- Job: keep the edge of a metal hole from cutting the wires that bend through it, in a vacuum motor.
- The hole is 7 diameter, through a wall 1.8 thick at its middle; the wall's inside is a bore of 56.4 diameter.
- Outside, the hole has a seat 9.6 diameter and 0.7 deep. A flat steel block is screwed down over it.
- The widest bundle is three 1.4 wires side by side, 4.3 across, with two 0.7 wires on top.
- The wires turn through a right angle just above the hole. They are threaded by hand, with their contacts on.
- Up to 180 °C in bake-outs; low outgassing.
- 600 a year, two in each motor.

PTFE stands the bake-out, gives off little gas and is slippery for threading. At 600 a year the grommet is turned and drilled on the rod and parted off; a mould would not pay.

The sleeve is 6.9 for the 7 hole and 2.2 long. Below the seat the wall is only 1.1 thick, so the sleeve stands about 1 mm proud inside and covers the lower edge too. A 5.8 bore passes the 4.3 bundle with its second layer and leaves 0.55 of wall.

The brim, 9.4 x 0.6, lies in the 0.7 seat. The block above keeps it in without being held off the body, so it needs no snap or glue. A 0.3 chamfer at the sleeve's tip helps it into the hole.

The part in CadQuery (millimetres):

```python
"""Wire grommet."""

import cadquery as cq

EDGE_BREAK = 0.3
GROMMET_D, GROMMET_BORE, GROMMET_L, GROMMET_BRIM_D, GROMMET_BRIM_T = 6.9, 5.8, 2.2, 9.4, 0.6  # the block covers its brim

grommet = (
    cq.Workplane("XY")
    .circle(GROMMET_BRIM_D / 2)
    .extrude(GROMMET_BRIM_T)
    .faces("<Z")
    .workplane()
    .circle(GROMMET_D / 2)
    .extrude(GROMMET_L)
    .faces("<Z")
    .edges()
    .chamfer(EDGE_BREAK)
    .faces(">Z")
    .workplane()
    .hole(GROMMET_BORE)
)

result = grommet
```
